Each of a vibration isolation table's four air springs needs a pressure chamber that carries the tabletop on dry air at up to 0.7 MPa, 600 a year in all. From its lower face, the lid below has an 87.9 mm spigot 4 mm high with an 88 x 2 mm O-ring round it, and six M5 x 30 screws on a 110 mm circle must reach threads that start 8 mm down; inside stands a fixed 80 mm stop disk with its top at 14 mm, on which the chamber lands after sinking 5 mm, by a 40 x 4 mm polyurethane buffer, and which it may pass 3 mm off centre; on top, at 30 mm, sits a plate held by three M5 screws on the same circle. An M5 hose fitting with a gasket and a 4 mm stud enters from the side, in some chambers with an 8 mm long M5 restrictor behind it that seals on its nose, and landing brings 1.66 kN.

I turn the chamber from solid 6061 bar, so roof and wall are one piece with no joint to leak, and anodise it.

The bore is 88 mm: the disk's 40 mm radius and 3 mm of sway leave 1 mm. The roof's inner face is at 22 mm, with a 1 mm recess that locates the buffer. That puts the buffer's lower face at 19 mm, 5 mm above the disk. The roof is 7 mm thick there. Even taken as freely supported it sees 1.24 x 0.7 x (44/7)² = 34 MPa.

A step 1.6 mm deep in the lower edge squeezes the 2 mm O-ring by 20%. The screws' heads sit in 10 mm wells, 17 mm deep. So the 30 mm screws get 9 mm of thread, and the plate lies flat above them. Its own three M5 threads are between the wells.

The air port is 12.5 mm deep with a flat floor, which holds restrictor and stud one behind the other. A 12 mm spot face gives the gasket a flat seat on the round wall.

The model, in OpenSCAD:

```openscad
// Load chamber.

$fn = 96;

PITCH = 0.8;  // M5
EDGE = 0.5;
FINE_EDGE = 0.3;
CHAMBER_SEAL = [88, 2];
GROOVE_DEPTH = 0.8;  // of the cord
GROOVE_WIDTH = 1.3;
TRAVEL = 5;
RING_Z = 538;
RING_H = 21;
RING_D = 124;
PILOT_H = 4;
LID_Z = RING_Z + RING_H;
LID_H = 12;
SPACER_H = LID_H + TRAVEL;
DISK_T = 5;
CHAMBER_Z = LID_Z + LID_H - PILOT_H;
CHAMBER_H = 30;
CHAMBER_BORE = 88;
CHAMBER_R = 2;
BUFFER_Z = LID_Z + SPACER_H + DISK_T + TRAVEL;
BUFFER_D = 40;
BUFFER_T = 4;
BUFFER_RECESS = 1;
ROOF_H = BUFFER_Z + BUFFER_T - BUFFER_RECESS - CHAMBER_Z;
FEED_H = 14;
SPOT_FACE_D = 12;
SPOT_FACE = 0.5;
CLAMP_SCREW_H = 13;
CLAMP_WELL_D = 10;
CLAMP_CIRCLE = 110;
SUPPORT_TAPPED = 13;
PORT_THREAD = 5;
PORT_TAPPED = 10;
PORT_DEPTH = 12.5;
PORT_BORE = 2.5;
CLEAR = 5.5;  // M5
eps = 0.01;

bore = CHAMBER_BORE / 2;
r = RING_D / 2;
seat_r = BUFFER_D / 2 + EDGE;

// Radius and depth of a counterbore for an O-ring that comes in on the other piece's spigot.
step_r = CHAMBER_SEAL[0] / 2 + GROOVE_WIDTH * CHAMBER_SEAL[1];
step = GROOVE_DEPTH * CHAMBER_SEAL[1];

module on_circle(d, count, start = 0) {
    for (k = [0 : count - 1])
        rotate([0, 0, start + k * 360 / count])
            translate([d / 2, 0, 0])
                children();
}

function drill_point(d) = 0.3 * d;

// A tapped hole below z = 0, drilled three pitches deeper.
module blind_tapped(d, depth) {
    core = (d - PITCH) / 2;
    drilled = depth + 3 * PITCH;
    rotate_extrude()
        polygon([
            [0, eps],
            [0, -drilled - drill_point(2 * core)],
            [core, -drilled],
            [core, -depth],
            [d / 2, -depth],
            [d / 2, eps]
        ]);
}

// A cylinder from just above z = 0 down to the given depth.
module bore_down(d, depth) {
    translate([0, 0, -depth])
        cylinder(d = d, h = depth + eps);
}

// An M5 port below z = 0, with a flat floor for a restrictor's nose.
module air_port(reach) {
    bore_down(PORT_THREAD, PORT_TAPPED);
    bore_down(PORT_THREAD - PITCH, PORT_DEPTH);
    bore_down(PORT_BORE, reach);
}

module body() {
    rotate_extrude($fn = 360)
        polygon(concat(
            [
                [step_r, FINE_EDGE],
                [step_r + FINE_EDGE, 0],
                [r - FINE_EDGE, 0],
                [r, FINE_EDGE],
                [r, CHAMBER_H - EDGE],
                [r - EDGE, CHAMBER_H],
                [0, CHAMBER_H],
                [0, ROOF_H + BUFFER_RECESS],
                [seat_r, ROOF_H + BUFFER_RECESS],
                [seat_r, ROOF_H]
            ],
            [for (a = [90 : -3.75 : 0])
                [bore - CHAMBER_R + CHAMBER_R * cos(a), ROOF_H - CHAMBER_R + CHAMBER_R * sin(a)]],
            [
                [bore, step + FINE_EDGE],
                [bore + FINE_EDGE, step],
                [step_r, step]
            ]
        ));
}

difference() {
    body();

    // Clamp screws
    on_circle(CLAMP_CIRCLE, 6) {
        translate([0, 0, -eps])
            cylinder(d = CLEAR, h = CHAMBER_H + 2 * eps);
        translate([0, 0, CLAMP_SCREW_H])
            cylinder(d = CLAMP_WELL_D, h = CHAMBER_H - CLAMP_SCREW_H + eps);
    }

    // Support screws
    translate([0, 0, CHAMBER_H])
        on_circle(CLAMP_CIRCLE, 3, 30)
            blind_tapped(5, SUPPORT_TAPPED);

    // M5 port with a gasket face
    translate([0, r - SPOT_FACE, FEED_H])
        rotate([-90, 0, 0]) {
            cylinder(d = SPOT_FACE_D, h = SPOT_FACE + eps);
            air_port(r - bore);
        }
}
```
